800,000 a year of a small pivot screw: eight for each quadcopter. It fixes a folding propeller blade to the top of the motor, and the blade has to swing on it.

Take the motor's top face as z = 0. The tapped hole there is M2 x 0.4 in aluminium, 2.9 mm deep, with a 2.1 mm relief over the first 0.5 mm. The blade's bore narrows from 3.08 to 3.0 mm and is 4.2 mm long. Above it is a recess 4.7 mm across, which ends at z 5.5; nothing should stand above that.

At full speed the blade pulls sideways with 22 N, about 3 mm above the motor's face. It also lifts with 0.4 N. The blade needs about 0.2 mm of end play however hard the screw is tightened. Owners change blades at home with a small cross-head screwdriver.

Tightening must not clamp the blade, so a plain shoulder stands on the motor's face and sets the gap. It is 4.4 mm long against the blade's 4.2 mm, which leaves 0.2 mm of end play. Its diameter of 2.8 mm leaves at least 0.2 mm in the bore.

The head is 4.3 mm across and 1.1 mm high. It fits the recess and ends at z 5.5, level with the blade. A cross recess 2.1 mm wide takes the screwdriver.

The thread is 2.8 mm long and stops 0.1 mm short of the hole's end. It is the weak section. The relief lets the threads hold only from 0.5 mm below the face, so 22 x 3.5 = 77 N mm on a core of about 1.5 mm gives 230 MPa if the thread carries it alone. The shoulder's seat on the motor relieves it, and a plastic screw is ruled out.

Left dry, nothing keeps the screw from shaking loose, and a blade could then fly off. So I have it put in with a medium thread locker, on the thread only, which leaves the blade free to swing. Undoing the screw breaks the locker: the owner must put on fresh locker at every change of blades and give it a day to set before flying. I ask for a small tube of it with each set of spare blades.

At 800,000 a year I have it cold headed from C10C wire and the thread rolled. Both work without cutting chips.

The model, in CadQuery:

```python
"""Blade screw. M2 shoulder screw; the shoulder stands on z = 0."""

import cadquery as cq

PIN_D = 2.8
PIN_HEAD_D = 4.3
PIN_HEAD_H = 1.1
PIN_SHOULDER = 4.4
PIN_THREAD = 2.8  # goes in with medium thread locker, fresh at every change of blades


def cross(size, arm):
    """The outline of a cross recess."""
    quarter = [(size / 2, -arm / 2), (size / 2, arm / 2), (arm / 2, arm / 2)]
    return [(x * c - y * s, x * s + y * c) for c, s in ((1, 0), (0, 1), (-1, 0), (0, -1)) for x, y in quarter]


PIN_PROFILE = [(0, -PIN_THREAD), (1, -PIN_THREAD), (1, 0), (PIN_D / 2, 0), (PIN_D / 2, PIN_SHOULDER), (PIN_HEAD_D / 2, PIN_SHOULDER), (PIN_HEAD_D / 2, PIN_SHOULDER + PIN_HEAD_H - 0.25),
               (PIN_HEAD_D / 2 - 0.25, PIN_SHOULDER + PIN_HEAD_H), (0, PIN_SHOULDER + PIN_HEAD_H)]
PIN_RECESS, PIN_RECESS_DEPTH = cross(2.1, 0.5), 1.1

recess = (
    cq.Workplane("XY")
    .workplane(offset=PIN_SHOULDER + PIN_HEAD_H)
    .polyline(PIN_RECESS)
    .close()
    .extrude(-PIN_RECESS_DEPTH)
)

screw = (
    cq.Workplane("XZ")
    .polyline(PIN_PROFILE)
    .close()
    .revolve(360, (0, 0, 0), (0, 1, 0))
    .cut(recess)
)

result = screw
```
